Please design the carrier that holds an induction heater's windings and ferrites and props up its work plate. Heights from the bench, angles from +x, mm.

- Below: a metal screen, top z=75, on seven screw posts: R103 at 90, 210, 330°; R163 at 60, 120, 240, 300°.
- Above: plate underside z=96, loaded with 196 N anywhere. Its soft seal on R162 must stay loaded. The housing starts at R158.5 above z=91.
- Windings, tops at z=92.5: 28 to 80 across, 10 high; 96 to 174 and 240 to 300 across, 5 high. The centre winding's tails go down at 150 and 180°, and all leave near 165°.
- Heat barrier: three mica sheets, each 0.3 thick and 313 across, lie on the windings, with holes for whatever props the plate.
- Ferrites: disc 76x4.5 with an 18 mm post, 15.5 high, under the centre winding; twelve bars 105x5, widening from 15 to 30, centred on R100.
- A sensor strip, up to 20.6 wide with its lips bent, lies under the plate along 180°.

Cooling air passes below, toward the rear. Up to 190 °C and 400 V; 4,000 a year.

Heat, voltage and load together point to PPS-GF40, and the many pockets to moulding.

The plate rests on a hub, seven pegs and three screw wells, all ending at z=96. Even with 196 N on one peg, its 3.9 mm tip sees 196 / 12.2 = 16 MPa. The rim stops at 92.5, so it cannot lift the plate off its seal. Two of the pegs stand either side of the sensor strip and guide it.

The outer two windings lie on a deck at 87.5. The centre one is twice as high, so it sits in a cup 5 mm deeper, with two notches for its tails. The hollow hub takes the ferrite post.

Each bar has a channel open from below, with 0.7 mm of play for fired sizes and 2.5 mm of plastic above it. The skirt stands on the screen, with three gaps 115 mm wide for air and tails. Four ears reach the outer posts.

The model, in build123d:

```python
"""Coil carrier, at its place in the heater: z = 0 is the bench, the heater's nose is at -y and its rear at +y."""

import math
from collections import namedtuple
from functools import cache
from build123d import *

DRAFT, RIB_DRAFT = 1, 0.6
PLAY = 0.15
RIB_T = 2
PLATE_TOP = 100
PLATE_T = 4
PLATE_Z = PLATE_TOP - PLATE_T
CARRIER_Z, CARRIER_R, CARRIER_WALL, RIM_T = 75, 156.5, 2.5, 2.6
SPOKE_Z = 80  # cooling air and the windings' tails run between the screen and this level
AIR_OUTLET_W, AIR_OUTLET_ANGLES = 115, (15, 90, 165)  # in the carrier's skirt; the tails leave by the last
DECK_Z = 87.5  # the inner and the outer winding lie on it
HUB_R, HUB_WALL, CUP_R = 11.5, 2, 47  # the centre winding lies between hub and cup, two layers deep
HUB_RIBS = 4  # they centre that winding, clear of the heat barrier's hole
WINDING_H = 5
TAIL_RAYS, TAIL_NOTCH = (180, 150), (12, 4.6)  # the tails go down between the spokes, the centre winding's through notches in its cup
BARRIER_Z, CUP_Z = DECK_Z + WINDING_H, DECK_Z - WINDING_H
Winding = namedtuple("Winding", "inner outer turns z")
CENTRE_WINDING = Winding(14, 40, 24, CUP_Z)
FERRITE_L = 105
FERRITE_WS = (15, 30)
FERRITE_R, FERRITE_COUNT, FERRITE_CORNER, FERRITE_PLAY = 100, 12, 0.8, 0.7
RING_R, RING_POST_ANGLES = 103, (-60, 60, 180)  # the carrier's ring between the windings, and its screws from the nose
PEG_D, PEG_ANGLES = 4.5, (15, 45, 135, 255, 285)  # on that ring, under the plate; two more guide the sensor holder
EAR_R, EAR_ANGLES = 163, (30, 150)  # either side of the nose
EAR_W, EAR_T, POST_HOLE = 12, 3, 4
SENSOR_RAY = 180  # a row of thermistors and a thermal fuse cord cross all three windings, under every ring that lies round the plate's middle
HOLDER_W = 12
HOLDER_LIP, HOLDER_SQUEEZE = (3.5, 1.2), 0.8  # reach and thickness of its splayed lips, and how far they are bent up, with 5 N in all


def sin(angle):
    return math.sin(math.radians(angle))


def cos(angle):
    return math.cos(math.radians(angle))


def tan(angle):
    return math.tan(math.radians(angle))


def either_side(radius, angles):
    """Points about the plate's axis, at each angle to the left and the right of the nose."""
    return [(s * radius * sin(a), -radius * cos(a)) for a in angles for s in (-1, 1)]


def polar(radius, angle):
    return radius * cos(angle), radius * sin(angle)


RING_POSTS = [(RING_R * sin(a), -RING_R * cos(a)) for a in RING_POST_ANGLES]
EAR_POSTS = either_side(EAR_R, EAR_ANGLES)
GUIDE_ANGLE = math.degrees(math.asin((HOLDER_W / 2 + HOLDER_LIP[0] + HOLDER_SQUEEZE + PEG_D / 2) / RING_R))
PEGS = [polar(RING_R, angle) for angle in (*PEG_ANGLES, SENSOR_RAY - GUIDE_ANGLE, SENSOR_RAY + GUIDE_ANGLE)]


def at_level(part, z):
    """The edges that lie at this height."""
    return part.edges().filter_by(lambda edge: all(abs((edge @ t).Z - z) < 0.01 for t in (0, 0.5, 1)))


def pins(points, d, start, end, draft=RIB_DRAFT):
    """Drafted round bosses or core pins, d across at the height start, narrowing toward end (widening, with a negative draft)."""
    way, length = math.copysign(1, end - start), abs(end - start)
    return [Solid.make_cone(d / 2, d / 2 - length * tan(draft), length, Plane((x, y, start), z_dir=(0, 0, way))) for x, y in points]


def ring(inner, outer, start, end, draft=DRAFT):
    """A drafted ring about z with these radii at the height start, thinner toward end."""
    lean = abs(end - start) * tan(draft)
    with BuildPart() as part:
        with BuildSketch(Plane.XZ):
            with BuildLine():
                Polyline((inner, start), (outer, start), (outer - lean, end), (inner + lean, end), close=True)
            make_face()
        revolve(axis=Axis.Z)
    return part.part


SPOKE_ANGLES = [(k + 0.5) * 360 / FERRITE_COUNT for k in range(FERRITE_COUNT)]


@cache
def bar_outline(grow=0):
    with BuildSketch() as outline:
        side = [(-FERRITE_L / 2, FERRITE_WS[0] / 2), (FERRITE_L / 2, FERRITE_WS[1] / 2)]
        Polygon(*[(x, -y) for x, y in side], *side[::-1], align=None)
        if grow:
            offset(amount=grow, kind=Kind.INTERSECTION)
        fillet(outline.vertices(), FERRITE_CORNER)
    return outline.sketch


@cache
def make_coil_carrier():
    under_deck = DECK_Z - CARRIER_WALL
    with BuildPart() as carrier:
        # the skirt stands on the screen and leads the cooling air from the fan to the outlets at the rear
        add(ring(CARRIER_R - RIB_T, CARRIER_R, SPOKE_Z, CARRIER_Z))
        with BuildSketch(Plane.XY.offset(SPOKE_Z)):
            with Locations(*[Location(polar(CARRIER_R, angle), angle) for angle in AIR_OUTLET_ANGLES]):
                Rectangle(AIR_OUTLET_W / 3, AIR_OUTLET_W)
        extrude(amount=CARRIER_Z - SPOKE_Z, taper=-DRAFT, mode=Mode.SUBTRACT)
        # a channel for each ferrite bar, open below
        with BuildSketch(Plane.XY.offset(SPOKE_Z)):
            with PolarLocations(FERRITE_R, FERRITE_COUNT, SPOKE_ANGLES[0]):
                add(bar_outline(CARRIER_WALL))
        extrude(amount=DECK_Z - SPOKE_Z, taper=DRAFT)
        # the centre winding's cup; the hub takes the core's post
        add(ring(HUB_R - HUB_WALL, CUP_R, SPOKE_Z, CUP_Z))
        add(ring(HUB_R - HUB_WALL, HUB_R, SPOKE_Z, PLATE_Z))
        add(ring(CUP_R - CARRIER_WALL, CUP_R, SPOKE_Z, BARRIER_Z))
        fillet([at_level(carrier, CUP_Z).sort_by_distance((0, r, CUP_Z))[0] for r in (HUB_R, CUP_R - CARRIER_WALL)], 0.5)
        with BuildSketch(Plane.XY.offset(CUP_Z)):
            with PolarLocations(CENTRE_WINDING.inner - 2 * PLAY, HUB_RIBS, 180 / HUB_RIBS):
                Rectangle(CENTRE_WINDING.inner - HUB_R + HUB_WALL / 2, RIB_T, align=(Align.MAX, Align.CENTER))
        extrude(amount=BARRIER_Z - CUP_Z, taper=DRAFT)
        with BuildSketch(Plane.XY.offset(SPOKE_Z)):
            with Locations(*[Location(polar(CUP_R - CARRIER_WALL, angle), angle) for angle in TAIL_RAYS]):
                SlotOverall(*TAIL_NOTCH)
        extrude(amount=PLATE_Z - SPOKE_Z, taper=-DRAFT, mode=Mode.SUBTRACT)
        # ring and rim carry the heat barrier; hub, pegs and the three screw wells carry the plate, far from its seal
        add(ring(RING_R - RIM_T / 2, RING_R + RIM_T / 2, SPOKE_Z, BARRIER_Z))
        add(ring(CARRIER_R - RIM_T, CARRIER_R, SPOKE_Z, BARRIER_Z))
        add(pins(PEGS, PEG_D, SPOKE_Z, PLATE_Z, DRAFT))
        with BuildSketch(Plane.XY.offset(CARRIER_Z)):
            for x, y in EAR_POSTS:
                SlotCenterPoint((0.9 * x, 0.9 * y), (x, y), EAR_W)
            Circle(CARRIER_R - 1, mode=Mode.SUBTRACT)
        extrude(amount=EAR_T)
        for end in (CARRIER_Z, PLATE_Z):
            add(pins(RING_POSTS, EAR_W, SPOKE_Z, end, DRAFT))
        add(pins(RING_POSTS, EAR_W - 2 * RIB_T, PLATE_Z, CARRIER_Z + EAR_T, DRAFT), mode=Mode.SUBTRACT)
        with Locations(*[(x, y, CARRIER_Z + EAR_T) for x, y in RING_POSTS + EAR_POSTS]):
            Hole(POST_HOLE / 2, EAR_T)
        with BuildPart(mode=Mode.SUBTRACT) as pockets:
            with BuildSketch(Plane.XY.offset(SPOKE_Z)):
                with PolarLocations(FERRITE_R, FERRITE_COUNT, SPOKE_ANGLES[0]):
                    add(bar_outline(FERRITE_PLAY))
            extrude(amount=under_deck - SPOKE_Z, taper=DRAFT)
            fillet(at_level(pockets, under_deck), 0.5)
    return carrier.part


result = make_coil_carrier()
```
